Two of these go into every robot wrist, so 1,600 a year. Each carries a short shaft with a mitre gear on its inner end.

Measure from the face of the aluminium wrist body, outward positive. The body has a 34 mm bore for the part to enter and four M3 threads on a 43 mm circle. Inside the part run two 608 bearings (8 × 22 × 7), at −10 to −3 and +6 to +13, with a 12 × 19 × 5 shaft seal between them. Grease must not pass round the outside either. The hub of a pulley or a reducer starts at +13.

In one of its two places the part is also the pivot of the wrist: a 50 × 65 × 7 bearing sits round it from +4 to +11 and carries part of the 11 N m tool load. In the other place it stands in a 56 mm bore.

Everything here is round and on one axis, and gear mesh depends on that axis, so it is a turned part. Free-cutting steel suits 1,600 a year and gives firm bearing seats; stresses are low.

One design serves both places. The 50 mm bearing seat is simply unused in the second, and the 54 mm flange still enters the 56 mm bore.

The 33.96 mm spigot centres the part and carries an O-ring groove. Both 608 seats are a light press of 0.012 mm. Between them the bore steps to 19 mm for the seal and then to 17, which gives the seal and the outer bearing their shoulders.

The pivot seat is ground to 50.01 mm, and the last 2 mm grow to 54 as a shoulder for its bearing. The four 3.4 mm screw holes run lengthwise between the inner and outer seats, so the screws need no wider flange.

CAD program (FreeCAD, mm):

```python
"""Bevel cartridge. z runs outward along its axis, and the face of the wrist body lies at z = 36: take 36 off for the brief's measures."""

import math
import FreeCAD as App
import Part
from FreeCAD import Vector


def ring(pcd, count, start=0):
    """Points evenly spaced on a bolt circle."""
    return [polar(pcd / 2, start + k * 360 / count) for k in range(count)]


def polar(r, angle):
    return r * math.cos(math.radians(angle)), r * math.sin(math.radians(angle))


PLAY = 0.04  # comes off every spigot that enters an H7 seat
NIP = {22: 0.012, 50: 0.01}  # interference of a pressed bearing ring, by its diameter
CLEAR = {3: 3.4, 4: 4.5, 5: 5.5, 6: 6.6, 8: 9, 10: 11, 12: 13.5, 16: 18}
GROOVE_DEPTH = 1.5
GROOVE_WIDTH = 2.7
CHEEK_BAY_Y = 47
J5_BEARING_BORE = 50
WRIST_HALF = 36
CARTRIDGE_SPIGOT = 34
SMALL_BEARING_OUTSIDE, SMALL_BEARING_WIDTH = 22, 7
SMALL_SEAL_OUTSIDE = 19
SMALL_SEAT = SMALL_BEARING_OUTSIDE - NIP[SMALL_BEARING_OUTSIDE]
CARTRIDGE_START = 26
PULLEY_Y = 49
COLLAR_FROM, COLLAR_TO, SEAL_FLOOR = CARTRIDGE_START + SMALL_BEARING_WIDTH, PULLEY_Y - SMALL_BEARING_WIDTH, 40
# steps (diameter, up to z), and the chamfer
CARTRIDGE_BORES = [(SMALL_SEAT, COLLAR_FROM), (SMALL_SEAL_OUTSIDE, SEAL_FLOOR), (17, COLLAR_TO), (SMALL_SEAT, PULLEY_Y)]
CARTRIDGE_OUTSIDE = [(CARTRIDGE_SPIGOT - PLAY, WRIST_HALF), (J5_BEARING_BORE + NIP[J5_BEARING_BORE], CHEEK_BAY_Y), (54, PULLEY_Y)]
CARTRIDGE_EDGE = 0.3
CARTRIDGE_RING_Z = 32
CARTRIDGE_HOLES = ring(43, 4, 45)
CARTRIDGE_HOLE_DEPTH = 14


def contour(start, steps, edge):
    """Corners (diameter, z) of turned steps with their edges chamfered; edge < 0 for a bore."""
    points, c = [], abs(edge)
    for k, (d, end) in enumerate(steps):
        free = [not 0 <= n < len(steps) or (d - steps[n][0]) * edge > 2 * c * c for n in (k - 1, k + 1)]
        points += [(d - 2 * edge, start), (d, start + c)] if free[0] else [(d, start)]
        points += [(d, end - c), (d - 2 * edge, end)] if free[1] else [(d, end)]
        start = end
    return points


def half_section(start, outside, inside, edge):
    corners = contour(start, outside, edge) + contour(start, inside, -edge)[::-1]
    points = [Vector(d / 2, 0, z) for d, z in corners]
    return Part.Face(Part.makePolygon(points + points[:1]))


def spigot_groove(d, z):
    """For an O-ring on a spigot that enters a seat of diameter d."""
    base = Vector(0, 0, z - GROOVE_WIDTH / 2)
    outer = Part.makeCylinder(d / 2 + GROOVE_DEPTH, GROOVE_WIDTH, base)
    return outer.cut(Part.makeCylinder(d / 2 - GROOVE_DEPTH, GROOVE_WIDTH, base))


section = half_section(CARTRIDGE_START, CARTRIDGE_OUTSIDE, CARTRIDGE_BORES, CARTRIDGE_EDGE)
housing = section.revolve(Vector(0, 0, 0), Vector(0, 0, 1), 360)
housing = housing.cut(spigot_groove(CARTRIDGE_SPIGOT, CARTRIDGE_RING_Z))
for x, y in CARTRIDGE_HOLES:
    housing = housing.cut(Part.makeCylinder(CLEAR[3] / 2, CARTRIDGE_HOLE_DEPTH + 1, Vector(x, y, PULLEY_Y - CARTRIDGE_HOLE_DEPTH)))

result = housing
Part.show(result)
```
